- Purpose: joins two lamps to the windows in a vehicle's curved nose, and keeps white light out of the amber window.
- Datum: vehicle centre line (x) and ground (z).
- Nose skin: its inner face curves, some 55 to 95 mm ahead of the lamps' mounting plane. The white window spans x 252 to 336, z 380 to 497. The amber one spans x 287 to 335, z 377 to 445.
- Head lamp: 46 mm round, at (283, 470).
- Indicator: a bar of 54 x 16 mm at (315, 407), tilted 56 degrees from level.
- Both lamps sit on a flat metal plate, which must come off rearward for service.
- A strap behind the skin leaves room up to x = 345 between z 395 and 510.
- Splashing water, 7 W of heat.
- 50 a year.

The front edge has to follow a doubly curved skin closely enough to be glued to it. For 50 a year I print it in PA12 powder, where that curve needs no tool.

It is a short tube, open at both ends. The nose closes the front and the lamps' plate the back, so the plate can draw the heat away and leave with both lamps. Walls are 5 mm thick, which gives the glue a broad edge. The outside reaches x = 344, just inside the strap.

A 3 mm partition runs through the full depth, parallel to the indicator bar. It stands 8 mm from the bar's side and nearly 20 mm from the head lamp, so each window sees only its own lamp.

Three ears at the back have 2.3 mm holes, 12 mm deep, for 2.9 mm tapping screws. The ears themselves are only 12 mm deep, since the screws reach no further. Black powder keeps the walls from glowing.

The model, in build123d:

```python
"""Lamp housing left."""

import functools
import math
from build123d import *

AXLE_Y = 550
TYRE_R = 211
AXLE_Z = TYRE_R
WALL, POCKET_WALL, BOND = 3, 5, 0.18  # formed wall, printed wall, line of structural adhesive between like materials
HALF_W, WAIST_Z, FLANK_R = 440, 760, 3500  # the flank is one arc
ROOF_Z = 1317
ARCH_R, FLARE_R, FLARE_X = 265, 400, 448
SHELL_ROWS = [
    (148, 24, -838, 842, 165, 175, 3.6),
    (185, 10, -852, 856, 170, 182, 3.6),
    (230, 2, -866, 870, 178, 192, 3.55),
    (280, 0, -879, 879, 192, 205, 3.45),
    (330, 0, -890, 885, 212, 222, 3.34),
    (380, 0, -900, 888, 234, 239, 3.26),
    (425, 0, -906, 889, 251, 252, 3.22),
    (470, 0, -909, 888, 264, 262, 3.2),
    (515, 0, -910, 886, 272, 268, 3.18),
    (560, 0, -908, 883, 277, 272, 3.15),
    (610, 0, -903, 879, 282, 275, 3.1),
    (670, 0, -894, 873, 286, 276, 3.0),
    (750, 0, -877, 864, 288, 272, 2.88),
    (850, 0, -850, 851, 288, 263, 2.74),
    (950, 0, -817, 836, 283, 250, 2.6),
    (1040, 0, -783, 821, 272, 236, 2.5),
    (1115, 0, -752, 807, 254, 222, 2.4),
    (1170, 0, -727, 795, 240, 212, 2.33),
    (1215, 3, -702, 783, 228, 203, 2.28),
    (1250, 13, -675, 767, 216, 194, 2.25),
    (1280, 33, -638, 742, 202, 182, 2.25),
    (1301, 58, -594, 708, 184, 168, 2.25),
    (1313, 82, -552, 672, 166, 153, 2.25),
    (ROOF_Z, 104, -514, 638, 150, 140, 2.25),
]
LAMP_CUP_CORNERS = [(250, 499), (338, 499), (339, 415), (311, 372), (250, 372)]
AMBER_AT = (315, 407)
LAMP_FLOOR_Y = -795
AMBER_SLANT = 56
LAMP_PARTITION = (16, 19)
LAMP_EARS = [(240, 390), (240, 485), (322, 509)]
CUT, KEEP = Mode.SUBTRACT, Mode.INTERSECT
UP = (Align.CENTER, Align.CENTER, Align.MIN)
X, Y, Z = Vector(1, 0, 0), Vector(0, 1, 0), Vector(0, 0, 1)


def at(point, z=Z, x=None):
    """The place at a point, with a piece's z (and x) along the given ways."""
    z = Vector(z).normalized()
    x = Vector(x) if x is not None else Y if abs(z.X) > 0.9 else X
    return Location(Plane(Vector(point), x_dir=x - z * x.dot(z), z_dir=z))


def bosses(d, points, way, length, mode=Mode.ADD):
    """Round bosses that start at the points."""
    with Locations(*[at(p, way) for p in points]):
        Cylinder(d / 2, length, align=UP, mode=mode)


def holes(d, points, way, depth):
    bosses(d, points, way, depth, CUT)


def polygon(corners, plane=Plane.XY):
    """A sketch through corners (u, v) or (u, v, radius)."""
    points = [c[:2] for c in corners]
    if sum(a[0] * b[1] - a[1] * b[0] for a, b in zip(points, points[1:] + points[:1])) < 0:
        points.reverse()
    with BuildSketch(plane) as outline:
        Polygon(*points, align=None)
        for u, v, *radius in corners:
            if radius and radius[0]:
                fillet(outline.vertices().sort_by_distance((u, v, 0))[0], radius[0])
    return outline.sketch


def grown(sketch, by):
    with BuildSketch() as outline:
        add(sketch)
        if by:
            offset(amount=by)
    return outline.sketch


def through_y(sketch, y0, y1, mode=Mode.ADD):
    """Extrudes a sketch of (x, z) from y0 to y1."""
    extrude(Plane.XZ.offset(-y0) * sketch, y1 - y0, dir=Y, mode=mode)


def window(u0, u1, v0, v1, r):
    return polygon([(u0, v0, r), (u1, v0, r), (u1, v1, r), (u0, v1, r)])


def flank_x(z, depth=0.0):
    """Half the body's width at height z, so deep under the paint."""
    return HALF_W - FLANK_R + math.sqrt((FLANK_R - depth) ** 2 - (z - WAIST_Z) ** 2)


def plan_points(z, tuck, nose, tail, nose_run, tail_run, full):
    """Half of the body's outline at one height, from the middle of the nose to the middle of the tail, with the arches' flares."""
    half = flank_x(z) - tuck

    def rounding(tip, run):
        turns = [math.radians(a) for a in (0, 8, 16, 24, 32, 40, 48, 57, 67, 78, 90)]
        reach = [(math.sin(t) ** full + abs(math.cos(t)) ** full) ** (-1 / full) for t in turns]
        return [(half * r * math.sin(t), tip + run * (1 - r * math.cos(t))) for t, r in zip(turns, reach)]

    first, last = nose + nose_run, tail - tail_run
    line = rounding(nose, nose_run) + [(half, first + (last - first) * k / 26) for k in range(1, 26)] + rounding(tail, -tail_run)[::-1]
    points = []
    for x, y in line:
        t = min(max((FLARE_R - math.hypot(abs(y) - AXLE_Y, z - AXLE_Z)) / (FLARE_R - ARCH_R + 20), 0), 1)
        points.append(Vector(x + (FLARE_X - flank_x(z)) * t * t * (3 - 2 * t) * (x / half) ** 3, y, z))
    return points


@functools.cache
def hull(depth=0.0):
    """The body as one solid, so deep under the paint (negative: over it)."""
    halves = [plan_points(*row) for row in SHELL_ROWS]
    rings = [half + [Vector(-p.X, p.Y, p.Z) for p in half[-2:0:-1]] for half in halves]
    rings = [ring[len(ring) // 2:] + ring[:len(ring) // 2] for ring in rings]
    sections, top = [], len(rings) - 1
    for i, ring in enumerate(rings):
        points = []
        for k, p in enumerate(ring):
            along = (ring[(k + 1) % len(ring)] - p).normalized() + (p - ring[k - 1]).normalized()
            up = (rings[i + 1][k] - p).normalized() + (p - rings[i - 1][k]).normalized() if 0 < i < top else Vector(0, 0, 1)
            points.append(p - (along.cross(up).normalized() if i < top else Vector(0, 0, 1)) * depth * (1.2 if i == 0 else 1))
        sections.append(Wire([Edge.make_spline(points, periodic=True, parameters=list(range(len(points) + 1)))]))
    return Solid.make_loft(sections)


def lamp_cup_outline():
    return polygon([(*c, 8) for c in LAMP_CUP_CORNERS])


def lamp_rooms():
    """A partition keeps the head lamp's light from the amber lens."""
    with BuildSketch() as rooms:
        add(lamp_cup_outline())
        add(Pos(*AMBER_AT) * Rot(0, 0, AMBER_SLANT) * window(-150, 150, *LAMP_PARTITION, 0), mode=CUT)
    return rooms.sketch


def lamp_flange_outline():
    with BuildSketch() as outline:
        add(grown(lamp_cup_outline(), POCKET_WALL))
        for x, z in LAMP_EARS:
            add(window(x - 7, x + 9, z - 9, z + 7, 3))
    return outline.sketch


@functools.cache
def lamp_housing():
    with BuildPart() as housing:
        through_y(grown(lamp_cup_outline(), POCKET_WALL), LAMP_FLOOR_Y, -1000)
        through_y(lamp_flange_outline(), LAMP_FLOOR_Y, LAMP_FLOOR_Y - 12)
        add(hull(WALL + BOND), mode=KEEP)
        through_y(lamp_rooms(), LAMP_FLOOR_Y, -1000, CUT)
        holes(2.3, [(x, LAMP_FLOOR_Y, z) for x, z in LAMP_EARS], -Y, 12)
    return housing.part


result = lamp_housing()
```
